Design the moving jaw for a small robot gripper. Datum: its pivot axis at the gripper's mid-plane.

- Motor disc, 21 mm across, face at +23.95 mm sideways: two dowels, 3.34 mm wide and 1.7 mm high, 15 mm apart, each with a screw.
- Idle disc, 20 mm across, face at −20 mm: 2.3 mm screws on a 15 mm circle.
- Both pivots' centre screws need an 8 mm opening.
- Between them is the gripper box, 27 mm wide. Its rim is 6.4 mm above the axis and its front 11.5 mm ahead. The motor, a servo, lies in it; its case stands out to +15.45 mm sideways, from 6 mm ahead of the axis to 16.8 mm behind, with its top 6.1 mm above the axis.
- Fixed finger: top 15.6 mm below the axis, 9 mm wide from 30 to 42.5 mm ahead.

The jaw must close on the finger and open to take a 35 mm part. All torque, up to 0.25 N m at stall, arrives on the motor side. Parts weigh up to 75 g. 4,000 a year.

The jaw must straddle the box and still meet a narrow finger, so it is a bent hood on two round cheeks, moulded in ABS with a slide for each cheek. Walls are generally 2 mm.

The hood rises over the box on a 36° ramp, runs forward and turns down into a lip about 42 mm from the pivot. At stall the lip presses with 0.25 / 0.042 = 6 N. A notch about 11 mm wide takes the 9 mm finger, and the lip opens about 40 mm above it.

Because only one cheek is driven, the ramp has to carry the torque across. It is thickened from below to as much as 3.4 mm at that end, with R1.5 at the cheek, and fades out toward the middle. A relief keeps it 0.3 mm off the motor disc, but it also cuts the R1.5 away, wholly or in part, over about the rear 6 mm of the joint. A plain relief would leave a sharp inside corner there, at the driven cheek, so the relief has a round of its own, R0.3, which the gap allows. Peak stress at stall is estimated at 34 MPa against a 42 MPa yield, but that does not hold for this corner: even an R0.3 concentrates the stress more than the R1.5, and a rise of 42 / 34 = 1.24 times uses up the margin. The peak must be worked out again with the R0.3 before the mould is made, and is still to be tested. The driven cheek has one round dowel hole and one radial slot.

CAD program (CadQuery, mm):

```python
"""Jaw. Bent hood on two round cheeks, pivot at the origin, ahead is -X and the motor side +Y; the notch in its lip takes the fixed finger."""

import math
import cadquery as cq

WALL = 2
DRAFT = 0.5
SLOPE = math.tan(math.radians(DRAFT))
SEAT = 0.05  # room between a drafted wall and what seats on it
FORK_CLEAR = 2.4
WASHER_T = 0.5
PIVOT_PCD, PIVOT_BORE = 15, 8
DISC_D = 21
DISC_TOP = 12.5
DOWEL_D = 3.3
DOWEL_HEIGHT = 1.7
DOWEL_SLOT = DOWEL_D + 0.4  # the second dowel's hole is this long toward the first
IDLE_HEIGHT = 6
RUN_PLAY = 0.2
HAND_WIDTH = 27
PALM_LENGTH = 58
JAW_CHEEK_R, JAW_EDGE_R = 12.3, 0.5
RAMP_ANGLE, RAMP_START, RAMP_WIDE, RAMP_LENGTH = 36, 2, 12, 17.5
PAD_T, PAD_RUN_OUT, PAD_ROOT_R, PAD_FLANK = 1.4, 14, 1.5, 20  # under the ramp's driven end
DISC_ROOM, RELIEF_RUN_OUT, RELIEF_R = 0.3, 3, 0.3  # between the ramp and the drive disc
HOOD_LENGTH, HOOD_WIDTH, HOOD_R = 27.5, 30, 4
LIP_ANGLE, LIP_LENGTH, LIP_NOTCH = 55, 13, (11, 3.5)
JAW_TAB_Y = HAND_WIDTH / 2 - WALL - SEAT
JAW_NEAR_Y, JAW_FAR_Y = -HAND_WIDTH / 2 - WASHER_T - IDLE_HEIGHT, JAW_TAB_Y + DISC_TOP


def across(y):
    """The XZ plane at y; its normal points to -y."""
    return cq.Workplane("XZ", origin=(0, y, 0))


def around(radius, count, start=0):
    turns = [math.radians(start + 360 * k / count) for k in range(count)]
    return [(radius * math.cos(t), radius * math.sin(t)) for t in turns]


def dowel_holes(cheek, turn=0, wider=0):
    """A round hole locates a hub's first dowel; a radial slot grips the second by its flanks and takes up the scatter of their distance"""
    first, second = around(PIVOT_PCD / 2, 2, turn)
    return (
        cheek.pushPoints([first])
        .circle((DOWEL_D + wider) / 2)
        .pushPoints([second])
        .slot2D(DOWEL_SLOT + wider, DOWEL_D + wider, turn)
    )


def pivot_holes(cheek, turn=0, driven=False, wider=0):
    """The centre hole and four screw holes of every cheek; in a driven cheek the two that are used take the hub's dowels."""
    screws = around(PIVOT_PCD / 2, 4, turn)
    if driven:
        screws = screws[1::2]
    holes = cheek.circle(PIVOT_BORE / 2).pushPoints(screws).circle(FORK_CLEAR / 2)
    return dowel_holes(holes, turn, wider) if driven else holes


def on_ramp(along, inset=0):
    """A place on the jaw's ramp, measured from where it touches the cheeks' circle."""
    t = math.radians(RAMP_ANGLE)
    r = JAW_CHEEK_R - inset
    return (r * math.sin(t) - along * math.cos(t), r * math.cos(t) + along * math.sin(t))


def hood_line(inset):
    """Rear edge, two bends and tip of the hood, inset from its outer face."""
    ramp, lip = math.radians(RAMP_ANGLE), math.radians(LIP_ANGLE)
    x, z = on_ramp(RAMP_LENGTH)
    nose = x - HOOD_LENGTH
    return [
        on_ramp(RAMP_START, inset),
        (x - inset * math.tan(ramp / 2), z - inset),
        (nose + inset * math.tan(lip / 2), z - inset),
        (nose - LIP_LENGTH * math.cos(lip) + inset * math.sin(lip), z - LIP_LENGTH * math.sin(lip) - inset * math.cos(lip)),
    ]


LIP_X = hood_line(0)[3][0] + 0.5  # the lip's sharp corner is cut back to a land


def jaw_gap():
    """The room between the jaw's cheeks, which widens downward."""
    low, high = -2 * JAW_CHEEK_R, 3 * JAW_CHEEK_R
    near, far = JAW_NEAR_Y - SEAT, JAW_FAR_Y + SEAT
    return (
        cq.Workplane("YZ")
        .polyline([(near + low * SLOPE, low), (far - low * SLOPE, low), (far - high * SLOPE, high), (near + high * SLOPE, high)])
        .close()
        .extrude(2 * PALM_LENGTH, both=True)
    )


def ramp_pad():
    """Thickens the ramp from below where it carries the servo's torque from the driven cheek to the hood; its rear flank clears the servo with the jaw open"""
    (x, z), front = on_ramp(RAMP_START, WALL), on_ramp(RAMP_WIDE)[0]
    ramp, flank = math.radians(RAMP_ANGLE), math.radians(PAD_FLANK)
    high, low = z + (x - front) * math.tan(ramp), z - (x - front) * math.tan(flank)
    in_cheek, root = JAW_FAR_Y + WALL / 2, PAD_T + 2 * PAD_ROOT_R
    side = (
        cq.Workplane("XZ")
        .polyline([(x, z), (front, high), (front + 2 * (high - low) * SLOPE, low)])
        .close()
        .extrude(-in_cheek)
    )
    return (
        cq.Workplane(cq.Plane((x, 0, z), (0, 1, 0), (-math.cos(ramp), 0, math.sin(ramp))))
        .moveTo(0, 0)
        .lineTo(in_cheek, 0)
        .lineTo(in_cheek, root)
        .lineTo(JAW_FAR_Y, root)
        .lineTo(JAW_FAR_Y, PAD_T + PAD_ROOT_R)
        .tangentArcPoint((-PAD_ROOT_R, -PAD_ROOT_R))
        .lineTo(PAD_RUN_OUT, PAD_T)
        .close()
        .extrude(RAMP_WIDE)
        .intersect(side)
    )


outer, inner = hood_line(0), hood_line(WALL)
near, far = JAW_NEAR_Y - SEAT - WALL, JAW_FAR_Y + SEAT + WALL
half, corner = HOOD_WIDTH / 2, on_ramp(RAMP_WIDE)
shoulder_x = corner[0]
lip = math.radians(LIP_ANGLE)
lip_plane = cq.Plane((outer[3][0], 0, outer[3][1]), (0, -1, 0), (-math.sin(lip), 0, math.cos(lip)))

hood = across(far).polyline(outer + inner[::-1]).close().extrude(far - near)
for line, radius in ((outer, HOOD_R), (inner, HOOD_R - WALL)):
    hood = (
        hood.edges("|Y")
        .filter(lambda e: any(math.dist((e.Center().x, e.Center().z), p) < 0.01 for p in line[1:3]))
        .fillet(radius)
    )

plan = (
    cq.Workplane("XY")
    .polyline([
        (JAW_CHEEK_R, far), (shoulder_x, far), (shoulder_x, half), (LIP_X, half - 0.4),
        (LIP_X, 0.4 - half), (shoulder_x, -half), (shoulder_x, near), (JAW_CHEEK_R, near),
    ])
    .close()
    .extrude(3 * JAW_CHEEK_R, both=True)
    .edges("|Z")
    .filter(lambda e: abs(abs(e.Center().y) - half) < 0.01)
    .fillet(2)
)
hood = hood.intersect(plan)

prongs = (
    cq.Workplane(lip_plane)
    .workplane(offset=0.5)
    .center(0, LIP_NOTCH[1])
    .rarray((HOOD_WIDTH + LIP_NOTCH[0]) / 2 - 0.4, 1, 2, 1)
    .rect((HOOD_WIDTH - LIP_NOTCH[0]) / 2 - 0.2, 2 * LIP_NOTCH[1])
    .extrude(-WALL - 1)
    .edges(cq.selectors.ParallelDirSelector(lip_plane.zDir))
    .fillet(2)
)
notch = (
    cq.Workplane(lip_plane)
    .workplane(offset=0.5)
    .rect(2 * HOOD_WIDTH, 2 * LIP_NOTCH[1])
    .extrude(-WALL - 1)
    .cut(prongs)
)
hood = hood.cut(notch).union(ramp_pad())

# A relief clears the drive disc's rim, also on the jaw's way onto the dowels
rim, start = DISC_D / 2 + DISC_ROOM, JAW_FAR_Y - WALL - DOWEL_HEIGHT - RUN_PLAY - DISC_ROOM
root = JAW_FAR_Y - SEAT / 2  # just within the driven cheek, whose face is drafted
relief = (
    cq.Workplane("XY")
    .moveTo(0, start - RELIEF_RUN_OUT)
    .lineTo(rim - RELIEF_RUN_OUT, start - RELIEF_RUN_OUT)
    .lineTo(rim, start)
    .lineTo(rim, root - RELIEF_R)
    .tangentArcPoint((-RELIEF_R, RELIEF_R))  # rounds the joint where the relief cuts the pad's root away
    .lineTo(rim - 1, root)
    .lineTo(rim - 1, far)
    .lineTo(0, far)
    .close()
    .revolve(360, (0, 0, 0), (0, 1, 0))
)
hood = hood.cut(relief)

jaw = (
    across(far)
    .moveTo(*on_ramp(0))
    .lineTo(*corner)
    .lineTo(shoulder_x, math.sqrt(JAW_CHEEK_R**2 - shoulder_x**2))
    .threePointArc((0, -JAW_CHEEK_R), on_ramp(0))
    .close()
    .extrude(far - near)
    .edges("|Y")
    .filter(lambda e: abs(e.Center().x - shoulder_x) < 0.01 and e.Center().z < JAW_CHEEK_R)
    .fillet(1.5)
    .cut(jaw_gap())
)
for y, inward in ((far, 1), (near, -1)):
    holes = pivot_holes(across(y), 90 - RAMP_ANGLE, driven=y == far, wider=2 * WALL * math.tan(math.radians(1)))
    jaw = jaw.cut(holes.extrude(inward * (WALL + 0.5), taper=1))
jaw = jaw.union(hood)

rims = [e for side in ("<Y", ">Y") for e in jaw.faces(side).val().outerWire().Edges()]
shoulders = [e for e in jaw.edges("|Y").vals() if math.dist((e.Center().x, e.Center().z), corner) < 0.01]
jaw = jaw.newObject(rims + shoulders).fillet(JAW_EDGE_R)

result = jaw
```
